- Holds a depth camera above a robot's gripper, looking along the fingers. Origin on the gripper's axis at its rear end; X forward, Z up.
- Gripper: flat top at Z = 20, with M3 threads at X = 15, Y = ±12. A round adapter, 42 mm in diameter, ends at X = 9.
- Camera: 90 mm wide, 25 mm high and deep, 75 g with its plug. Its flat back is at X = 25, centred at Z = 33.5, with two M3 threads at Y = ±22.5.
- Two cables, 4 and 3.2 mm, cross behind the camera and must be held near Y = −33, Z = 38 by a 2.5 x 1 mm cable tie.
- Camera and gripper run warm; the room is dry. The hand turns half a turn each way, with sudden stops.
- 20 a year.

With 75 g to carry, stiffness and a flat seat matter more than strength. An L-shaped print does it, in PETG, which keeps its shape beside warm units. It is printed with the camera's face on the bed, so that face comes out flat and the foot and rib grow up from it.

The plate is 3 mm thick and fills X = 22 to 25. It is 44 mm wide at the gripper and opens to 80 mm behind the camera, which backs both screws and gives the cables a place. The foot is 5 mm thick and reaches back to X = 10, just clear of the adapter. A 6 mm wide triangular rib between the two screws stops the plate from nodding when the hand halts.

On the plate's back, a small saddle stands over a 3.3 x 1.4 mm tunnel. The tie threads through it and holds both cables, so a tug doesn't reach their plugs.

The part in build123d (millimetres):

```python
"""Camera bracket."""

from build123d import *

CLEAR = 3.4
TIE_WIDE = 2.5
TIE_THICK = 1
TIE_PLAY = 0.4
HAND_TIE = (8, 6.2)
PALM_HIGH = 20
CAMERA_SIZE, CAMERA_BACK, CAMERA_Z, CAMERA_HOLES = (25, 90, 25), 25, 33.5, 45
CAMERA_PLATE, CAMERA_FOOT, CAMERA_PLATE_WIDE, CAMERA_FOOT_WIDE, CAMERA_FOOT_HOLES = 3, 15, 80, 44, (15, 24)
CAMERA_FOOT_THICK = 5
SADDLE_AT, SADDLE_THICK, SADDLE_LONG = (-33, 38), 2, 9  # for the tie that holds both leads to the hand
TIE_IN_GRIP = Pos(CAMERA_BACK - CAMERA_PLATE - TIE_THICK - TIE_PLAY, *SADDLE_AT) * Rot(0, 0, -90) * Rot(90, 0, 0)
UP = (Align.CENTER, Align.CENTER, Align.MIN)
DOWN = (Align.CENTER, Align.CENTER, Align.MAX)


def seat(at, way):
    return Location(Plane(at, z_dir=way))


def camera_seats(out):
    return [seat((CAMERA_BACK - out, k * CAMERA_HOLES / 2, CAMERA_Z), (-1, 0, 0)) for k in (-1, 1)]


def foot_seats(out):
    return [Pos(CAMERA_FOOT_HOLES[0], k * CAMERA_FOOT_HOLES[1] / 2, PALM_HIGH + out) for k in (-1, 1)]


def block(x, y, z, mode=Mode.ADD):
    with Locations((min(x), min(y), min(z))):
        Box(abs(x[1] - x[0]), abs(y[1] - y[0]), abs(z[1] - z[0]), align=Align.MIN, mode=mode)


def bores(seats, diameter, depth):
    with Locations(*seats):
        Cylinder(diameter / 2, depth, align=DOWN, mode=Mode.SUBTRACT)


def outlines(plane, shapes, radius=0):
    """Polygons on a plane, with rounded corners."""
    with BuildSketch(plane) as sketch:
        for corners in shapes:
            turn = sum(a[0] * b[1] - a[1] * b[0] for a, b in zip(corners, [*corners[1:], corners[0]]))
            Polygon(*(corners if turn > 0 else corners[::-1]), align=None)
        if radius:
            fillet(sketch.vertices(), radius)
    return sketch.sketch


top, foot, wide = CAMERA_Z + CAMERA_SIZE[2] / 2, CAMERA_FOOT_WIDE / 2, CAMERA_PLATE_WIDE / 2
with BuildPart() as bracket:
    plate = [(-foot, PALM_HIGH), (foot, PALM_HIGH), (wide, CAMERA_Z - 4), (wide, top), (-wide, top), (-wide, CAMERA_Z - 4)]
    extrude(outlines(Plane.YZ.offset(CAMERA_BACK), [plate]), -CAMERA_PLATE)
    fillet(bracket.edges().filter_by(Axis.X).filter_by_position(Axis.Z, CAMERA_Z - 5, top), 5)
    block((CAMERA_BACK - CAMERA_FOOT, CAMERA_BACK), (-foot, foot), (PALM_HIGH, PALM_HIGH + CAMERA_FOOT_THICK))
    rib = [(CAMERA_BACK - CAMERA_FOOT, PALM_HIGH + 1), (CAMERA_BACK - 1, PALM_HIGH + 1), (CAMERA_BACK - 1, CAMERA_Z + 4)]
    extrude(outlines(Plane.XZ, [rib]), CAMERA_PLATE, both=True)
    with Locations(TIE_IN_GRIP * Pos(0, 0, -TIE_THICK - TIE_PLAY)):
        Box(SADDLE_LONG, HAND_TIE[0], TIE_THICK + TIE_PLAY + SADDLE_THICK, align=UP)
        Box(TIE_WIDE + 2 * TIE_PLAY, HAND_TIE[0], TIE_THICK + TIE_PLAY, align=UP, mode=Mode.SUBTRACT)
    bores(camera_seats(CAMERA_PLATE), CLEAR, CAMERA_PLATE)  # the camera's two M3 holes, 45 apart
    bores(foot_seats(CAMERA_FOOT_THICK), CLEAR, CAMERA_FOOT_THICK)

result = bracket.part
```
